A lathe's saddle carries the cross slide along the bed; x counts from the slide's middle, y from the spindle's axis (operator at -y) and z up from the flat ways. It rides on a 90° vee at y -76 and a flat at y 58 to 93.5, clears a 10 mm high vee at y 45, is held down by strips under the bed's 17 mm shears, and lets a tailstock from y -56 to 61 in between its ends; above, the slide needs a 60° dovetail, 52 mm wide at the root and 14 mm high, from z 34, and a nut 24 × 36 mm travels from y -50 to 135 on a screw at z 26, while a geared apron hangs below, from x -112 to 182 and y -225 to -161. Cutting presses with 1,500 N, feeding with 2,000 N, coolant and chips fall on it, and 300 are needed a year.

The tailstock decides the plan: an H, with a 120 mm wide bridge under the slide and four wings along the ways. The wings' inner edges at y -58 and 63 pass the tailstock with 2 mm each side. They make the guide 289 mm long, nearly twice the 152 mm between vee and flat, so that the feed at the front doesn't skew it.

GJL-300 is sand cast, which suits this shape at 300 a year, damps chatter and can be scraped to the bed.

The bridge is thinnest over the rear vee, where a 26 mm trough for the nut leaves a 4 mm floor. Its sides carry the load: with about 262,000 mm⁴ it sags 1,500 × 152³ / (48 × 120,000 × 262,000) = 0.0035 mm. The trough's ends, at y -68 and 153, stop the nut.

The underside lies 17.04 mm below the flat ways, so the strips run with 0.04 mm of play. Pockets at the front make room for the apron's gears.

The part in build123d (millimetres):

```python
"""Saddle."""

import math
from build123d import *

PLANES = {"X": Plane.YZ, "Y": Plane.XZ, "Z": Plane.XY}
WAYS = {"+X": (1, 0, 0), "-X": (-1, 0, 0), "+Y": (0, 1, 0), "-Y": (0, -1, 0), "+Z": (0, 0, 1), "-Z": (0, 0, -1)}
ORIGIN = (0, 0)


def polar(r, angle, centre=(0, 0)):
    return centre[0] + r * math.cos(math.radians(angle)), centre[1] + r * math.sin(math.radians(angle))


def bearing_of(a, b):
    """The angle at which b lies, seen from a."""
    return math.degrees(math.atan2(b[1] - a[1], b[0] - a[0]))


def apex(a, ra, b, rb):
    """The point at ra from a and rb from b, to the left of the line from a to b."""
    d = math.dist(a, b)
    return polar(ra, bearing_of(a, b) + math.degrees(math.acos((ra * ra + d * d - rb * rb) / (2 * ra * d))), a)


def grid(us, vs):
    return [(u, v) for u in us for v in vs]


def shifted(points, du, dv=0):
    return [(u + du, v + dv, *rest) for u, v, *rest in points]


RUN = 0.04
END_PLAY = 0.2
SHEET = 2
PLATE = 3
CLEAR = {4: 4.5, 5: 5.5, 6: 6.6, 8: 9, 10: 11, 12: 13.5}
CAP_HEAD = {4: 7, 5: 8.5, 6: 10, 8: 13, 10: 16}
AXIS_Z, CENTRE_HEIGHT = 1148, 179
BED_TOP = AXIS_Z - CENTRE_HEIGHT
BED_HALF = 93.5
BED_WALL = 72
FRONT_VEE, REAR_VEE, VEE_HALF, VEE_H = -76, 45, 12, 10
PED_T = 4
TOP_T = 12
PED_TOP = 672
PED_Z1 = PED_TOP - TOP_T
PEDAL_AT = (60, 90)
SHEAR = 17
RACK_M = 1.5
RACK_PITCH_Z = -35.5
HEAD_SCREWS = grid((-27, 27), [-24])
CARRIAGE_X = 1000
CROSS_TRAVEL = (-120, 65)
SADDLE_X0, SADDLE_X1, SADDLE_FRONT, SADDLE_BACK, BRIDGE_BACK, WING_INNER = -107, 182, -225, 140, 166, (-58, 63)
WING_TOP = 26
SADDLE_TOP = 34
APRON_TOP = -SHEAR - RUN
APRON_SCREWS, KEEPER_SCREWS = [(-95, -213), (128, -213), (168, -213), (168, -175)], grid((-85, 15, 115), (-105, 105))
LOCK_AT = (155, -105)  # the carriage's lock
SADDLE_OILERS, WIPER_SCREWS, BUFFER_AT, BUFFER_TIP = grid((-88, 163), (FRONT_VEE, 78)), grid((-9, 9), [16]), (-45, 12), 87
CROSS_HALF = 60
CROSS_TAIL = 26
CROSS_TAIL_H = 14
CROSS_AT = (0, 26)
CROSS_NUT_Y = 70
CROSS_NUT_HALF = 18
CROSS_BRACKET_SCREWS = grid((-31, 31), [-12])
CROSS_SCALE_AT = (30, 52)
CROSS_HEAD_Y = 5
FOOT_SCREWS = grid((113, 130), [14])
DRIVER_SCREWS = [(-196, 14), (-165, -6)]
APRON_ROOM = (-213, -171)
PINION_T = 14
PINION_SHIFT = 0.3
CROSS_TRAIN = (64, 32)
FEED_GEAR_B = 10
CLUTCH_HALF = (APRON_ROOM[1] - APRON_ROOM[0]) / 2 - END_PLAY
CLUTCH_Y = APRON_ROOM[1] - CLUTCH_HALF
LONG_GEAR_Y, CROSS_GEAR_Y = CLUTCH_Y + 1.5 * FEED_GEAR_B + 1, CLUTCH_Y - FEED_GEAR_B / 2 - 1
PINION_AT = (-46, RACK_PITCH_Z - RACK_M * (PINION_T / 2 + PINION_SHIFT))
FEED_LEVER_AT = (57, -53)
CROSS_IDLER_AT = apex(FEED_LEVER_AT, RACK_M * sum(CROSS_TRAIN) / 2, CROSS_AT, RACK_M * ((PINION_T + CROSS_TRAIN[1]) / 2 + PINION_SHIFT))
CABINET_X0 = 105
BEAM_Z0 = 1444
MOTOR_GUARD_BACK = 385
WALL_Y = 330
FLAP_XS = (527, 1655)
FLAP_Z = 1221
FLAP_GROMMET_Z = -95
HOOD_X = 1030
HOOD_HALF = 150
CHUCK_LAMP_AT = (385, 105)
BLOCK_W = 25
RAIL_X0 = 139
RAIL_ZS = (1085, 1222, 1368)
LOWER_BLOCKS = ("end cover", "motor", "mains", "pedal", "console a", "console", "console b", "pump", "right stop", "forward", "backward", "chuck guard")
BLOCK_AT = {name: (RAIL_X0 + (k + 0.5) * BLOCK_W, RAIL_ZS[0]) for k, name in enumerate(LOWER_BLOCKS)}
BLOCK_AT |= {name: (RAIL_X0 + x, RAIL_ZS[2]) for name, x in (("readout", 21), ("chuck lamp", 96), ("hood lamp", 71), ("left flap", 239), ("right flap", 264))}
PEDAL_CAM_R = 38
CHAIN, CHAIN_AT = (18, 37, 75, 275, 31), (CARRIAGE_X + 110, 200, 755)  # inside height and width, radius, straight runs, link; the mouth
HOOD_CHAIN = (10, 15, 40, 300, 20)
HOOD_CHAIN_AT = (HOOD_X - 60, 378, 1402)
CHAIN_TOP, HOOD_CHAIN_TOP = [at[2] + 2 * chain[2] + chain[0] + 5 for chain, at in ((CHAIN, CHAIN_AT), (HOOD_CHAIN, HOOD_CHAIN_AT))]
CARRIER_SCREWS = grid((88, 124), [4])
SCALE_BRACKET_SCREWS = grid((-20, 20), [0])
CHAIN_TIE = 20
END_GAP = 1
END_T = 8
CARRIER_Z, CARRIER_TIE = CHAIN_TOP + END_GAP + END_T, CHAIN_AT[0] + 115
TIE_SCREW = 11
TIES = {
    "guard": ("Motor guard", "-Y", "-Z", [(BLOCK_AT[name][0], MOTOR_GUARD_BACK - SHEET, z) for name in ("pedal", "console", "pump") for z in (880, 750)]),
    "pedal": ("Left pedestal back", "+X", "-Z", [(PED_T, PEDAL_AT[0] + PEDAL_CAM_R, z) for z in (530, 400, 270)]),
    "left top": ("Left pedestal top", "-Z", "-Y", [(BLOCK_AT["console"][0], y, PED_Z1) for y in (100, -85)]),
    "right top": ("Right pedestal top", "-Z", "-Y", [(1650, y, PED_Z1) for y in (100, -110)]),
    "pan": ("Pan", "-Z", "+X", [(x, 205, PED_TOP) for x in range(500, 1501, 250)]),
    "cabinet": ("Cabinet body", "-X", "+Z", [(CABINET_X0, 262, z) for z in (1030, 1180)]),
    "cabinet top": ("Cabinet body", "-X", "-Y", [(CABINET_X0, 225, 1360)]),
    "inside": ("Cabinet body", "+X", "+Z", [(CABINET_X0 + SHEET, 262, 1340)]),
    "beam": ("Beam floor", "-Z", "+X", [(315, CHUCK_LAMP_AT[1], BEAM_Z0)]),
    "left flap": ("Left flap", "+Y", "-X", [(FLAP_XS[0] + x, WALL_Y, FLAP_Z + FLAP_GROMMET_Z) for x in (380, 250, 120)]),
    "left hinge": ("Left flap", "+Y", "+Z", [(FLAP_XS[0] + 22, WALL_Y, FLAP_Z)]),
    "right flap": ("Right flap", "+Y", "+X", [(FLAP_XS[1] - x, WALL_Y, FLAP_Z + FLAP_GROMMET_Z) for x in (380, 250, 120)]),
    "right hinge": ("Right flap", "+Y", "+Z", [(FLAP_XS[1] - 55, WALL_Y, FLAP_Z)]),
    "wall": ("Splash wall", "+Y", "-X", [*[(x, WALL_Y, 1388) for x in range(1600, 900, -210)], (760, WALL_Y, 1425), (580, WALL_Y, 1425)]),
    "lamp wall": ("Splash wall", "+Y", "+X", [(x, WALL_Y, 1437) for x in (640, 820)]),
    "hood shelf": ("Hood chain shelf", "+Z", "+X", [(HOOD_CHAIN_AT[0] - CHAIN_TIE, *HOOD_CHAIN_AT[1:])]),
    "hood": ("Hood side", "+X", "-Y", [(HOOD_X - HOOD_HALF + SHEET, y, z) for y, z in ((270, 1533), (120, 1533), (-20, 1533), (-10, 1427))]),
    "shelf": ("Chain shelf", "+Z", "-X", [(CHAIN_AT[0] + x, CHAIN_AT[1] + y, CHAIN_AT[2]) for x, y in ((CHAIN_TIE, -9), (CHAIN_TIE, 9), (400, 9))]),
    "carrier": ("Chain carrier", "+Z", "+X", [(CARRIER_TIE, CHAIN_AT[1] - 9, CARRIER_Z + PLATE)]),
    "bed": ("Bed", "+Y", "-X", [(x, BED_WALL, 830) for x in range(1100, 400, -160)]),
    "bed end": ("Bed", "+Y", "-X", [(x, BED_HALF, 952) for x in (330, 200)]),
    "saddle": ("Saddle", "+Z", "+Y", [(CARRIAGE_X + 84, y, BED_TOP + WING_TOP) for y in (-72, 100)]),
}


def rect(u0, u1, v0, v1, r=0):
    return [(u0, v0, r), (u1, v0, r), (u1, v1, r), (u0, v1, r)]


def disc(d, at=ORIGIN):
    return Face(Wire.make_circle(d / 2, Plane((*at, 0))))


def bordered(*edges):
    """A face inside lines (two points each) and arcs (three)."""
    return Face(Wire([Edge.make_line(*e) if len(e) == 2 else Edge.make_three_point_arc(*e) for e in edges if math.dist(e[0], e[-1]) > 1e-6]))


def face_of(outline):
    if isinstance(outline, Face):
        return outline
    corners = []
    for before, point, after in zip(outline[-1:] + outline[:-1], outline, outline[1:] + outline[:1]):
        here, r = Vector(*point[:2]), sum(point[2:])
        a, b = (Vector(*before[:2]) - here).normalized(), (Vector(*after[:2]) - here).normalized()
        half = math.radians(a.get_angle(b)) / 2
        arc = [a * (r / math.tan(half)), (a + b).normalized() * (r / math.sin(half) - r), b * (r / math.tan(half))] if r else [Vector()]
        corners.append([tuple(here + v)[:2] for v in arc])
    return bordered(*[edge for this, then in zip(corners, corners[1:] + corners[:1]) for edge in (this, (this[-1], then[0]))])


def prism(axis, outline, a, b, mode=Mode.ADD, at=(ORIGIN,)):
    """Extrudes an outline, or copies of it, from a to b along an axis."""
    plane, sense = PLANES[axis], -1 if axis == "Y" else 1
    with BuildSketch(plane.offset(sense * a)) as sketch:
        with Locations(*at):
            add(face_of(outline))
    extrude(sketch.sketch, amount=abs(b - a), dir=plane.z_dir * math.copysign(1, sense * (b - a)), mode=mode)


def cut(axis, outline, a, b, at=(ORIGIN,)):
    prism(axis, outline, a, b, Mode.SUBTRACT, at)


def holes(axis, d, points, a, b):
    cut(axis, disc(d), a, b, points)


def counterbores(axis, d, points, mouth, seat, end):
    holes(axis, CAP_HEAD[d] + 1, points, mouth, seat)
    holes(axis, CLEAR[d], points, seat, end)


def vee(y, play=0):
    """The groove that sits on a way: its mouth's two corners, and its apex."""
    half = VEE_HALF + play + 1
    return [(y - half, -1), (y + half, -1), (y, VEE_HALF + play)]


def dovetail(a, b, z, h):
    """A 60 degree dovetail whose root reaches from a to b."""
    flare = h * math.tan(math.radians(30))
    return [(a, z), (b, z), (b + flare, z + h), (a - flare, z + h)]


def saddle_plan(stock=0):
    x0, x1, half, (front, rear) = SADDLE_X0 - stock, SADDLE_X1 + stock, CROSS_HALF + stock, WING_INNER
    side = lambda x, bridge: [(x, SADDLE_FRONT - stock), (x, front + stock), (bridge, front + stock, 8), (bridge, rear - stock, 8), (x, rear - stock), (x, SADDLE_BACK + stock),
                              (bridge, SADDLE_BACK + stock, 8), (bridge, BRIDGE_BACK + stock)]
    return side(x1, half) + side(x0, -half)[::-1]


def wiper_screws():
    return [point for _, y in SADDLE_OILERS[:2] for point in shifted(WIPER_SCREWS, y)]


def tie_places(name):
    _, way, run, points = TIES[name]
    return [Plane(point, WAYS[run], WAYS[way]).location for point in points]


def tie_holes(host, origin):
    with Locations(*[Pos(*origin).inverse() * place * Pos(-TIE_SCREW, 0) for name in TIES if TIES[name][0] == host for place in tie_places(name)]):
        Cylinder(2, 24, mode=Mode.SUBTRACT)


top, shear = SADDLE_TOP + CROSS_TAIL_H, BED_HALF + 1.5
nut_ends = [CROSS_NUT_Y + travel + side * CROSS_NUT_HALF for travel, side in zip(CROSS_TRAVEL, (-1, 1))]
with BuildPart() as piece:
    prism("Z", saddle_plan(), APRON_TOP, WING_TOP)
    prism("Z", rect(-CROSS_HALF, CROSS_HALF, SADDLE_FRONT, BRIDGE_BACK), WING_TOP, SADDLE_TOP)
    prism("Y", dovetail(-CROSS_TAIL, CROSS_TAIL, SADDLE_TOP, CROSS_TAIL_H), SADDLE_FRONT, BRIDGE_BACK)
    for section in (rect(-shear, shear, APRON_TOP, 0), rect(-shear, REAR_VEE, 0, 1), vee(FRONT_VEE), rect(REAR_VEE - VEE_HALF - 1, REAR_VEE + VEE_HALF + 1, 0, VEE_H + 1)):
        cut("X", section, SADDLE_X0, SADDLE_X1)
    cut("Z", rect(-13, 13, *nut_ends, 4), CROSS_AT[1] - 11, top)
    cut("Z", rect(PINION_AT[0] - 51, PINION_AT[0] + 51, LONG_GEAR_Y - 13, LONG_GEAR_Y + 5, 5), APRON_TOP, 10)
    cut("Z", rect(FEED_LEVER_AT[0] - 40, FEED_LEVER_AT[0] + 40, CROSS_GEAR_Y - 13, CROSS_GEAR_Y + 14, 5), APRON_TOP, 0)
    cut("Z", rect(-31, 31, CROSS_GEAR_Y - FEED_GEAR_B - END_PLAY, CROSS_GEAR_Y + END_PLAY, 4), APRON_TOP, 18)
    holes("Y", 27, [CROSS_AT], SADDLE_FRONT, CROSS_GEAR_Y + 2)
    holes("Y", 15, [CROSS_AT], SADDLE_FRONT, nut_ends[0] + 1)
    holes("Y", 10, [CROSS_IDLER_AT], SADDLE_FRONT, CROSS_GEAR_Y + 10)
    holes("Y", 6, shifted(CROSS_BRACKET_SCREWS, *CROSS_AT), SADDLE_FRONT, SADDLE_FRONT + 14)
    counterbores("Z", 8, APRON_SCREWS, WING_TOP, WING_TOP - 10, APRON_TOP)
    counterbores("Z", 8, [LOCK_AT], WING_TOP, WING_TOP - 7, APRON_TOP)
    holes("Z", 6, KEEPER_SCREWS, APRON_TOP, APRON_TOP + 17)
    holes("Z", 6, SADDLE_OILERS, 0, WING_TOP)
    for x, deep in ((SADDLE_X0, 10), (SADDLE_X1, -10)):
        holes("X", 4, wiper_screws(), x, x + deep)
    holes("X", 6, DRIVER_SCREWS, SADDLE_X0, SADDLE_X0 + 15)
    holes("X", 6, FOOT_SCREWS, SADDLE_X1 - 15, SADDLE_X1)
    holes("X", 10, [BUFFER_AT], BUFFER_TIP - 62, CROSS_HALF + 1)
    holes("X", 4, shifted(HEAD_SCREWS, CROSS_HEAD_Y, CROSS_SCALE_AT[1]), CROSS_HALF - 16, CROSS_HALF)
    holes("Y", 6, CARRIER_SCREWS, SADDLE_BACK - 17, SADDLE_BACK)
    holes("Y", 6, SCALE_BRACKET_SCREWS, BRIDGE_BACK - 17, BRIDGE_BACK)
    tie_holes("Saddle", (CARRIAGE_X, 0, BED_TOP))

result = piece.part
```
